- The part carries a servo's torque from its horn to the hip block of a walking robot's leg.
- Datum: the servo's axis, x pointing outward along the leg.
- Horn: lies on the plate's outer face, 26.2 from the leg's middle. Its 9 mm hub passes through the plate, and an M3 screw holds its arm at x = -20.
- Hip block: its face is 23.16 from the leg's middle and covers x = -33 to -23. Two 2.9 mm screws at x = -28, 9 above and below; 2.5 mm steel dowels at x = -28, 15 above and below.
- Torque: 4.4 N m when the servo stalls.
- Room: the servo's housing turns just inside, with its face 22.6 from the leg's middle. At full swing the inner end passes between two body plates 40.4 apart.
- Indoors, with sand and dust.
- 30 a year.

The two faces leave 3.04 mm, which suits a flat plate cut by laser. Aluminium 5052 takes a thread, and 3.04 mm gives the horn screw six turns of M3. There is no room for a nut between the plate and the servo's housing.

At stall the horn screw pushes with 4.4 N m / 20 mm = 220 N. The dowels, 30 mm apart, each carry 147 N, or 19 MPa on the edge of the hole. The plate itself, 38 mm wide, sees less than 10 MPa in bending, even across the row of holes, so strength does not set its width. The dowels' spacing does, together with the 40.4 mm gap, which leaves 1.2 mm on each side.

The dowel holes are reamed to 2.53 mm, so that the torque does not rest on the screws in their 3.4 mm holes. The hub has a 9.2 mm hole. The nose has its corners cut off and rounded. Tumbling takes off the burrs, and black anodising finishes it.

The part in CadQuery (millimetres):

```python
"""Lift drive plate. z = 0 is the face on the hip block, 23.16 from the leg's middle, and z points away from the middle."""

import cadquery as cq

M3 = 3
M3_FREE = 3.4
POCKET = 0.2  # the hub's play in its hole, across the diameter
HUB_D = 9
HORN_REACH = 20
HIP_L = 68
PLATE_T = 3.04
LIFT_W = 38
LIFT_NOSE = 19
BLOCK_X = 40
BLOCK_T = 10
BLOCK_PITCH = 18
DOWEL_SEAT = 2.53
LIFT_DOWELS = 30


def both(size):
    return -size / 2, size / 2


def mirrored(half):
    """An outline from its +y half, listed from left to right."""
    return [(x, -y) for x, y in half] + half[::-1]


LIFT_DOWEL_HOLES = [(BLOCK_X - HIP_L, y) for y in both(LIFT_DOWELS)]


def make_lift_plate():
    plate = (
        cq.Workplane("XY")
        .polyline(mirrored([(BLOCK_X - BLOCK_T / 2 - HIP_L, LIFT_W / 2), (LIFT_NOSE / 2, LIFT_W / 2), (LIFT_NOSE, LIFT_W / 4)]))
        .close()
        .extrude(PLATE_T)
    )
    plate = plate.edges("|Z").filter(lambda e: e.Center().x > 0).fillet(9)
    plate = plate.edges("|Z and <X").fillet(2)
    return (
        plate.faces(">Z")
        .workplane(origin=(0, 0, 0))
        .pushPoints([(BLOCK_X - HIP_L, y) for y in both(BLOCK_PITCH)])
        .hole(M3_FREE)
        .pushPoints(LIFT_DOWEL_HOLES)
        .hole(DOWEL_SEAT)
        .pushPoints([(0, 0)])
        .hole(HUB_D + POCKET)
        .pushPoints([(-HORN_REACH, 0)])
        .hole(M3)
    )


result = make_lift_plate()
```
